Two small motors in a welding robot's forearm drive gears that run in oil. This part carries both motors and is the wall between the oil and the dry motor room.

Datum: the forearm's centre line; y across, z up.
- Walls round it: floor at y -50, sides at z ±49. Beyond y -96.5 a removable cover leans in by 12° a side to a roof at y -115.
- Motor axes at (-72.8, 18.9) and (-72.8, -23.1). Each motor is 40 square, with a 30 mm pilot 2.5 high, an O-ring round it in the flange, a shaft seal, M4 holes on a 46 circle at 45°, and a pinion under 18 mm.
- The gear block behind has M4 threads at (-106, 6) and (-66, -2), and 3 mm pins at (-72, 41) and (-98, -38) that stand out 4 mm.
- Motor positions set the gears' play, so hundredths count.
- Each motor weighs 0.8 kg and gives up to 1.3 N m.
- The wrist must be IP67. 3,000 a year.

The plate has to place gears and seal against two separate pieces, the forearm and its cover. Metal can't fit both closely, so it stays 0.5 mm clear of the walls all round. A groove in the rim, 4.5 wide and 2.5 deep, holds a rubber ring that makes up the difference.

It is milled from 8 mm of 6061-T6. That takes the groove with 1.75 mm of metal on each side, motor seats 3.5 deep, and M4 threads right through.

The motors stand 42 mm apart, which leaves 2 mm between their flanges. One of the plate's own screws lies under that gap, so both heads are sunk 4.5 deep and the plate is fitted before the motors. Each motor gets two screws on a diagonal, enough for 1.3 N m.

One pin has a round hole and the other a slot, both blind so that they don't leak. The screw holes do go right through, so every screw gets thread locker, which seals the motors' threads, and liquid gasket between plate and gear block keeps oil from the plate's own two screws. The pinions pass through 19 mm holes inside the motors' seats.

CAD program (CadQuery, mm):

```python
"""Wrist motor plate, drawn flat: its x is the forearm's y and its y the forearm's z, from the centre line. The motors sit on z = 0, the gear block on z = 8."""

import math
import cadquery as cq

CLEARANCE = {3: 3.4, 4: 4.5, 5: 5.5, 6: 6.6, 8: 9, 10: 11, 16: 18}  # ISO 273, medium
COUNTERBORE = {3: 6.5, 4: 8, 5: 10, 6: 11, 8: 15, 10: 18}
LEAD_IN = 0.5
DRILL_POINT = 140
GASKET = 0.5
SLOT_PLAY = 2  # a dowel that only clocks a piece stands in a slot so much longer than wide
SEAM_Y = -96
HATCH_Z = 49
SIDE_COVER_ROOF = 22  # height over the motor plate
SIDE_COVER_WALL, SIDE_COVER_LEAN = 3.5, 18
BLOCK_PLATE_T = 8
HYPOID_Y = -95
J5_OFFSET = 27
J6_OFFSET = -15
PINION_ROOM = 19
WRIST_MOTOR_ANGLE = -20
BULKHEAD_FLOOR = -50
BULKHEAD_GAP = 0.5
BULKHEAD_GROOVE = (4.5, 2.5)
CORNER_R = 2

SERVO_PILOT, SERVO_CIRCLE, SERVO_SHOULDER = 30, 46, 3
GEAR_MODULE, PINION_TEETH, WHEEL_TEETH = 0.8, 20, 39
SCREW = 4
SCREW_GRIP = 3.5
DOWEL, DOWEL_LENGTH = 3, 8


def polar(radius, angle):
    return radius * math.cos(math.radians(angle)), radius * math.sin(math.radians(angle))


WRIST_SPAN = GEAR_MODULE * (PINION_TEETH + WHEEL_TEETH) / 2
BETWEEN_SHAFTS = (J5_OFFSET + J6_OFFSET) / 2
dx, dy = polar(WRIST_SPAN, WRIST_MOTOR_ANGLE)
PINION_AXES = [(HYPOID_Y + dx, z + dy) for z in (J5_OFFSET, J6_OFFSET)]
WRIST_MOTOR_SCREWS = [
    (x + px, y + py)
    for x, y in PINION_AXES
    for px, py in (polar(SERVO_CIRCLE / 2, 45), polar(SERVO_CIRCLE / 2, 225))
]
BLOCK_PLATE_SCREWS = [(-106, BETWEEN_SHAFTS), (-66, -2)]
BLOCK_DOWELS = [(-72, 41), (-98, -38)]


def mirrored(*half):
    """Corners of an outline that is symmetric about its x."""
    return [*half, *[(x, -y) for x, y in half[::-1]]]


def bulkhead_plan(inset, z=0):
    """The section of the oil room at the motor plate."""
    seam = SEAM_Y - GASKET
    roof = seam - SIDE_COVER_ROOF + SIDE_COVER_WALL + inset
    lean = math.tan(math.radians(SIDE_COVER_LEAN - 6))
    half = HATCH_Z - inset
    corners = mirrored((BULKHEAD_FLOOR - inset, half), (seam, half), (roof, half - (seam - roof) * lean))
    return cq.Workplane("XY", origin=(0, 0, z)).polyline(corners).close()


plate = bulkhead_plan(BULKHEAD_GAP).extrude(BLOCK_PLATE_T).edges("|Z").fillet(CORNER_R)

# Seal groove around the edge
groove_w, groove_deep = BULKHEAD_GROOVE
groove_z = (BLOCK_PLATE_T - groove_w) / 2
groove_floor = bulkhead_plan(BULKHEAD_GAP + groove_deep, groove_z).extrude(groove_w).edges("|Z").fillet(CORNER_R)
plate = plate.cut(bulkhead_plan(0, groove_z).extrude(groove_w).cut(groove_floor))

# Motor pilots with their lead-in
plate = (
    plate.pushPoints(PINION_AXES)
    .circle(SERVO_PILOT / 2)
    .cutBlind(SERVO_SHOULDER + 0.5)
    .faces("<Z")
    .edges(cq.selectors.RadiusNthSelector(-1))
    .chamfer(LEAD_IN)
)

# Pinion room, motor screws and the sunk screws to the gear block
plate = (
    plate.pushPoints(PINION_AXES)
    .circle(PINION_ROOM / 2)
    .cutThruAll()
    .pushPoints(WRIST_MOTOR_SCREWS)
    .circle(SCREW / 2)
    .cutThruAll()
    .pushPoints(BLOCK_PLATE_SCREWS)
    .circle(CLEARANCE[SCREW] / 2)
    .cutThruAll()
    .pushPoints(BLOCK_PLATE_SCREWS)
    .circle(COUNTERBORE[SCREW] / 2)
    .cutBlind(BLOCK_PLATE_T - SCREW_GRIP)
)

# Reamed dowel hole, with the drill that goes before the reamer
dowel_deep = DOWEL_LENGTH / 2 + 0.5
drill_r, drill_deep = (DOWEL - 0.2) / 2, dowel_deep + 1
dowel_hole = (
    cq.Workplane("XZ")
    .polyline([
        (0, 0),
        (DOWEL / 2, 0),
        (DOWEL / 2, -dowel_deep),
        (drill_r, -dowel_deep),
        (drill_r, -drill_deep),
        (0, -drill_deep - drill_r / math.tan(math.radians(DRILL_POINT / 2))),
    ])
    .close()
    .revolve(360, (0, 0), (0, 1))
    .translate((*BLOCK_DOWELS[0], BLOCK_PLATE_T))
)

# Slot for the other dowel; it points at the first
(x0, y0), (x1, y1) = BLOCK_DOWELS
dowel_slot = (
    cq.Workplane("XY", origin=(x1, y1, BLOCK_PLATE_T))
    .slot2D(SLOT_PLAY + DOWEL, DOWEL, math.degrees(math.atan2(y0 - y1, x0 - x1)))
    .extrude(-dowel_deep)
)

result = plate.cut(dowel_hole).cut(dowel_slot)
```
